Each end of a toothed drive belt lies in a grooved bed and needs a plate to press it there. There are two ends per machine, so 800 plates a year.

Take x = 0 midway between the two M4 threads at x ±15, which reach through the belt; +x points out along the belt. The bed is 38 wide at its base; the ridges between its grooves are 32 wide and 2.5 high. The belt is 32 wide and stands 4.5 mm above the bed's base. It stops at x -30 against a step 4.3 mm high and 32 wide, which has a third M4 thread at x -35. The bed ends at x 40.

The belt pulls 2,100 N. When it is renewed, its end is pushed in from +x under the loosened plate, out of sight. A 6 mm grease nozzle passes at x -35, 8.5 mm off the centre line: to the left at one end of the machine, to the right at the other. The nearest wall stands 19 mm above the base.

Pressing the belt by a fixed amount matters more than screw torque. A channel 32.6 mm wide and 4.3 deep runs along the plate, so the belt is squeezed 0.2 mm. The 2.7 mm lips beside it then land on the bed, and the inner end lands on the step.

The plate is milled from 6061-T6, 80 x 38 x 10.5 mm, which leaves 6.2 mm over the belt. With M4 heads on top it stays more than 4 mm clear of the wall.

For blind fitting, the outer end has a 45° chamfer 5.8 mm high. It reaches 1.5 mm past the channel's depth and guides the belt in, while the screw at x -35 keeps the loose plate in place. Holes of 7 mm on both sides of the centre line let one plate serve either end.

The part in CadQuery (millimetres):

```python
"""Backing plate."""

import cadquery as cq

BELT_Z = 37
PAD_H = 10
BLOCK_L = 56.8
BLOCK_H = 24
BLOCK_X = 60
NIPPLE_OUT = 6.6
NIPPLE_DOWN = 5.5
GREASE_X, GREASE_Z, GREASE_D = BLOCK_X - BLOCK_L / 2 - NIPPLE_OUT, PAD_H + BLOCK_H - NIPPLE_DOWN, 7  # the way of a 6 mm needle nozzle
BELT_PITCH, BELT_W, BELT_BACK = 10, 32, 2
TOOTH_H = 2.5
CLAMP_TEETH, BELT_GAP, CLAMP_H = 7, 60, 38  # teeth of each end; between the ends
CLAMP_L = BELT_GAP + 2 * CLAMP_TEETH * BELT_PITCH
CLAMP_SCREW_X = (45, 75)  # through holes punched in two of the belt's teeth
BACKING_L, BACKING_T, CHANNEL_W, CHANNEL_DEPTH = 80, 10.5, BELT_W + 0.6, TOOTH_H + BELT_BACK - 0.2  # it squeezes the belt
BACKING_X, MOUTH = (CLAMP_L - BACKING_L) / 2, CHANNEL_DEPTH + 1.5  # the chamfer leads the belt's end in
CLEARANCE = {3: 3.4, 4: 4.5, 5: 5.5, 6: 6.6}
BOTH = (-1, 1)

# the tail screw, four turns slack, keeps the plate while the belt's end is pushed in under it
tail = [(GREASE_X - BACKING_X, 0)]
belt = [(x - BACKING_X, 0) for x in CLAMP_SCREW_X]
grease = [(GREASE_X - BACKING_X, j * (BELT_Z - GREASE_Z)) for j in BOTH]

channel = cq.Workplane("XY").box(BACKING_L, CHANNEL_W, CHANNEL_DEPTH, centered=(True, True, False))
mouth = (
    cq.Workplane("XZ")
    .polyline([(BACKING_L / 2 - MOUTH, 0), (BACKING_L / 2, 0), (BACKING_L / 2, MOUTH)])
    .close()
    .extrude(CLAMP_H / 2, both=True)
)

backing = (
    cq.Workplane("XY")
    .box(BACKING_L, CLAMP_H, BACKING_T, centered=(True, True, False))
    .edges("|Z")
    .fillet(0.5)
    .cut(channel)
    .cut(mouth)
    .faces(">Z")
    .workplane(origin=(0, 0, BACKING_T))
    .pushPoints(tail + belt)
    .hole(CLEARANCE[4])
    .faces(">Z")
    .workplane(origin=(0, 0, BACKING_T))
    .pushPoints(grease)
    .hole(GREASE_D)
)

result = backing
```
